A beam with eight motors rides up and down on two vertical ⌀16 rods. This block joins one end of the beam to its rod's bearing, and the same part must serve both ends.

Datum: the rod's axis, and the underside of the beam's tube as z 0. The bearing is a ball bush ⌀28 × 70, centred at z 19.5, with circlip grooves 1.6 wide whose outer edges are 53 apart. The tube is 50 wide, 25 high, with 3 walls; it ends 17.5 inboard of the axis. Two M5 screws come down through its top wall, 24.5 inboard, at y ±12. A lifting arm bolts on outboard through spacers that end 18 from the axis, with M5 at y 16 to the rear, z 8 and 33. A side wall stands 23 outboard.

The arm brings 75 N, 600 in a jam, 50 behind the rod. Dry. 200 yearly.

Bearing bore, tube joint and arm face must be square to each other, or the beam binds on its rods. I mill them in one block of 6061-T6, 50.5 × 42 × 49.8 mm.

The height follows from the bearing: 53 − 2 × 1.6 = 49.8 mm between its grooves, so a circlip at each end holds the bush without a press fit. The bore is 28 mm and leaves 4 mm of wall on the arm's side.

Inboard, a tongue 42 wide and 18 high plugs the tube. The tube's bore is 44 × 19, so there is 1 mm at each side and below for its tolerance and corner radii. The tongue's top face is drawn up against the top wall and sets the height.

The two ends of the beam are the same part turned by 180°, which would put the arm's holes at the front. I therefore tap them at y +16 and −16. Their threads are 10 mm deep, twice the screw's diameter, to hold the arm in a jam.

The model, in build123d:

```python
"""Guide block. Holds a ball bush; its tongue plugs an end of the beam. It serves left and right, so the lifting arm's holes stand on both sides.

The rod's axis is z, and x points outboard. Here z = 0 is the block's underside, 5.4 below the underside of the beam's tube.
"""

import math
from build123d import *

CHASSIS_T = 1.5
LINTEL = 370
ROOF_Z = LINTEL + CHASSIS_T
HEAD_Z = 626
BEAM_W = 50
BEAM_H = 25
BEAM_T = 3
BEAM_Z = 418
STROKE = 170
BEAM_TRAVEL = STROKE + 1  # the lift stops 1 short of the rubber buffers at the rods' upper ends
GUIDE_L = HEAD_Z - CHASSIS_T - ROOF_Z
BALL_BUSH_D = 28
BALL_BUSH_L = 70
BALL_BUSH_SPAN = 53
BALL_BUSH_GROOVE_W = 1.6
BUFFER_L = (GUIDE_L - BALL_BUSH_L - BEAM_TRAVEL) / 2
TONGUE_PLAY = 1  # at each side and below, for the tube's tolerance and corner radii
BLOCK_H, BLOCK_W = BALL_BUSH_SPAN - 2 * BALL_BUSH_GROOVE_W, BEAM_W - 2 * (BEAM_T + TONGUE_PLAY)
BLOCK_IN, BLOCK_STEP, BLOCK_OUT = -32.5, -17, 18  # along x from the rod
BLOCK_Z = ROOF_Z + BUFFER_L + (BALL_BUSH_L - BLOCK_H) / 2
TONGUE_H, TONGUE_FROM = BEAM_Z - BEAM_T - BLOCK_Z, BEAM_Z - BEAM_H + BEAM_T + TONGUE_PLAY - BLOCK_Z
TONGUE_SCREWS = [(-24.5, y) for y in (-12, 12)]
ARM_SCREW_Y = 16
ARM_SCREW_Z = (401, 426)
THREAD_PITCH = {3: 0.5, 4: 0.7, 5: 0.8, 6: 1}
BLIND = {4: (9, 11), 5: (10, 12), 6: (13, 16)}  # depth of thread and of tap drill
X = Vector(1, 0, 0)
Z = Vector(0, 0, 1)
UPRIGHT = (Align.CENTER, Align.CENTER, Align.MIN)


def facing(point, normal, x_dir=None):
    """A place whose z points along normal."""
    return Location(Plane(origin=point, z_dir=normal, x_dir=x_dir))


def turned(profile):
    """A solid of revolution about z from (r, z) points."""
    with BuildPart() as part:
        with BuildSketch(Plane.XZ):
            Polygon(*profile, align=None)
        revolve(axis=Axis.Z)
    return part.part


def tap_blind(points, normal, d):
    """Blind tapped holes; the tap drill runs on and ends in its 118 degree point."""
    thread, drilled = BLIND[d]
    core = (d - THREAD_PITCH[d]) / 2
    hole = turned([(0, 0), (d / 2, 0), (d / 2, -thread), (core, -thread), (core, -drilled), (0, -drilled - core / math.tan(math.radians(59)))])
    with Locations(*[facing(p, normal) for p in points]):
        add(hole, mode=Mode.SUBTRACT)


BLOCK_END_HOLES = [(BLOCK_OUT, y, z - BLOCK_Z) for y in (-ARM_SCREW_Y, ARM_SCREW_Y) for z in ARM_SCREW_Z]

with BuildPart() as block:
    with Locations(((BLOCK_IN + BLOCK_OUT) / 2, 0, 0)):
        Box(BLOCK_OUT - BLOCK_IN, BLOCK_W, BLOCK_H, align=UPRIGHT)
    with Locations(*[((BLOCK_IN + BLOCK_STEP) / 2, 0, z) for z in (TONGUE_H, TONGUE_FROM - BLOCK_H)]):
        Box(BLOCK_STEP - BLOCK_IN, BLOCK_W, BLOCK_H, align=UPRIGHT, mode=Mode.SUBTRACT)
    Hole(BALL_BUSH_D / 2, BLOCK_H)
    chamfer(block.edges().filter_by(GeomType.CIRCLE), 0.3)
    tap_blind([(x, y, TONGUE_H) for x, y in TONGUE_SCREWS], Z, 5)
    tap_blind(BLOCK_END_HOLES, X, 5)

result = block.part
```
